Two fans behind a slotted sheet-metal hood should draw fresh air only. At present they could also suck back warm air from inside the hood. This part closes the gap between them.

- The fans are 120 mm square with 114 mm bores. Their centres are 65 mm above and below the hood's middle.
- Their frames end 19 mm short of the hood's inner face, give or take a millimetre or two.
- The hood's intake slots cover 114 mm across and 106 mm up in front of each fan. Its warm-air outlets start 148 mm above the middle and must stay open.
- The hood is taken off for cleaning, and the seal must remake itself when it goes back.
- Fan vibration should not reach the hood.
- 20 a year.

A rigid duct would need an exact gap, and this one varies by a millimetre or two. Soft foam takes that up. I make the shroud 25 mm thick, so the hood squeezes it to 19, about a quarter. It seals afresh each time and passes on little vibration.

It is one slab, 140 × 270 mm, laser-cut with two windows 114 mm square. They match the fan bores and leave every intake slot open. The rim is 13 mm wide: 3 mm bears on the fan's frame and 10 laps past its edge. A 16 mm bar between the windows keeps the two fans apart, so if one stops, the other doesn't draw backward through it.

The top edge ends 13 mm below the warm-air outlets. The slab is glued to the hood and comes away with it.

The model, in CadQuery:

```python
"""Fan shroud. Soft foam, between the hood and the warm fans' frames: they draw outside air and none of their own."""

import cadquery as cq

WARM_FAN, WARM_FAN_BORE, WARM_FAN_Z, SHROUD_T, SHROUD_RIM = 120, 114, (-65, 65), 25, 10  # the fans squeeze the shroud by a quarter

x, z = WARM_FAN / 2 + SHROUD_RIM, WARM_FAN_Z[1] + WARM_FAN / 2 + SHROUD_RIM

bores = (
    cq.Workplane("XZ")
    .pushPoints([(0, middle) for middle in WARM_FAN_Z])
    .rect(WARM_FAN_BORE, WARM_FAN_BORE)
    .extrude(SHROUD_T)
    .edges("|Y")
    .fillet(6)
)
shroud = cq.Workplane("XZ").rect(2 * x, 2 * z).extrude(SHROUD_T).edges("|Y").fillet(6).cut(bores)

result = shroud
```
